- Seals the removable plastic cap on a robot arm's elbow against dust and splashed coolant, to IP54.
- Shell: a tube of Ø119 outside with a 4.5 mm wall. Its rim is cut flat, 20° off square to the tube's axis.
- Cap: its face lies parallel to the rim and stops 1.35 mm above it, held there by pillars. It needs even pressure all round from a few small screws.
- Ribs on the cap reach down inside the rim, into seats cut 0.5 mm deep into the wall. Their outer faces run 55.35 mm from the tube's axis and must pass freely. The ribs nearest the rim's highest point stand 30° to each side of it.
- The cap comes off for service, and the seal should stay on the shell.
- 500 are needed a year.

A tube cut at 20° has an elliptical rim, so the gasket is a flat elliptical ring: 119 mm across and 119 / cos 20° = 126.6 mm long.

I choose soft closed-cell foam, because a plastic cap with few screws would bow over firm rubber. The sheet is 2 mm thick. In the 1.35 mm gap it is squeezed by 0.65 / 2 = 32%, which takes up unevenness in rim and cap.

The opening is 112.4 mm across and 119.6 mm long, so at the rim its edge runs 56.2 mm from the tube's axis and clears the ribs by 0.85 mm. The ring is then 3.3 mm wide at its narrowest and covers most of the 4.5 mm wall.

The ribs need that much at the rim. The foam stands square to the slanted rim, so on the high side its top edge leans inward, by 2 × sin 20° × cos 30° = 0.59 mm at the nearest ribs, which still pass it by 0.26 mm. With an opening 111.2 mm across, 0.25 mm clear at the rim, they would catch the foam by 0.34 mm as the cap goes on.

It is laser cut, which needs no tool. An adhesive back keeps it on the shell when the cap comes off.

The model, in FreeCAD:

```python
"""Medium gasket."""

import math
import FreeCAD as App
import Part
from FreeCAD import Vector

GASKET = 2

od = 119
rim_slant = 20
wall = 4.5


def rim_ellipse(radius):
    ellipse = Part.Ellipse(Vector(0, 0, 0), radius / math.cos(math.radians(rim_slant)), radius)
    return Part.Face(Part.Wire(ellipse.toShape()))


outer = rim_ellipse(od / 2).extrude(Vector(0, 0, GASKET))
inner = rim_ellipse(od / 2 - wall + 1.2).extrude(Vector(0, 0, GASKET))  # clears the cap's ribs on the high side, where the foam's top edge leans inward

result = outer.cut(inner)
Part.show(result)
```
